This is the fixed centre of an outer-rotor motor that drives a quadcopter's propeller. Heights are from the top of the arm on which it stands.

- Four M4 x 12 screws come up through the 8 mm arm, on a 30 mm circle.
- The stator has a 17 mm bore. Its iron reaches from 7 to 21 mm, and its coils hang down to 5 mm. It is to be bonded.
- Two bearings, 6 x 13 x 5 mm, carry the shaft: the lower from 1 to 6 mm, the upper from 16.5 to 21.5 mm. They must be in line.
- The rotor turns around the stator, with its lower edge at 5 mm and its roof at 23.6 mm.
- Thrust is 25 N upward at 8,400 rpm, and torque is 0.55 N m.
- Cooling air must get in, and three power leads and a thermistor's lead out.
- Yearly need: 800.

Flange and bearing column are one turned piece of aluminium 6061-T6, because a joint between them would spoil the shaft's alignment.

The column is 16.95 mm across, which leaves 0.05 mm for glue in the stator's bore. A 20 mm step sets the iron at 7 mm height. Both bearing seats are fine-bored to 12.99 mm for a light press, with an 11.6 mm shoulder between them to stop the outer rings. About 2 mm of wall remains around the upper bearing, and more around the lower.

The flange is 38 mm across and 4.5 mm thick. That leaves 0.5 mm under the coils and gives the M4 screws 4 mm of thread, since they use 8 mm of their length in the arm. Four notches of 7.5 mm radius are milled in the rim, between the screws, for air and leads. Anodising is masked at seats and threads.

The model, in CadQuery:

```python
"""Motor base."""

import math
import cadquery as cq

MOTOR_PCD = 30
BASE_D, BASE_T, BASE_NOTCH_R, COLUMN_D, STEP_D, COLUMN_TOP = 38, 4.5, 7.5, 17, 20, 21.5
BEARING_D = 13
BEARING_W = 5
SHOULDER_D = 11.6
BEARINGS_Z = (1, COLUMN_TOP - BEARING_W)
STATOR_Z = 7
BEARING_PRESS = 0.01
GLUE_GAP = 0.05
BEARING_SEAT = BEARING_D - BEARING_PRESS


def polar(r, degrees):
    return r * math.cos(math.radians(degrees)), r * math.sin(math.radians(degrees))


def turned(profile):
    """A half section through (radius, height), ready to revolve about z."""
    return cq.Workplane("XZ").polyline(profile).close()


MOTOR_BOLTS = [polar(MOTOR_PCD / 2, 45 + 90 * k) for k in range(4)]


def make_motor_base():
    seat, shoulder, low, high = BEARING_SEAT / 2, SHOULDER_D / 2, BEARINGS_Z[0] + BEARING_W, BEARINGS_Z[1]
    column = (COLUMN_D - GLUE_GAP) / 2
    base = turned([(seat + 0.3, 0), (BASE_D / 2, 0), (BASE_D / 2, BASE_T - 0.5), (BASE_D / 2 - 0.5, BASE_T),
                   (STEP_D / 2, BASE_T), (STEP_D / 2, STATOR_Z), (column, STATOR_Z), (column, COLUMN_TOP - 0.4),
                   (column - 0.4, COLUMN_TOP), (seat + 0.3, COLUMN_TOP), (seat, COLUMN_TOP - 0.3), (seat, high),
                   (shoulder, high), (shoulder, low), (seat, low), (seat, 0.3)]).revolve(360, (0, 0, 0), (0, 1, 0))
    # air in, and the leads out
    notches = cq.Workplane("XY").polarArray(BASE_D / 2, 0, 360, 4).circle(BASE_NOTCH_R).extrude(BASE_T)
    bolts = cq.Workplane("XY").pushPoints(MOTOR_BOLTS).circle(2).extrude(BASE_T)
    return base.cut(notches).cut(bolts)


result = make_motor_base()
```
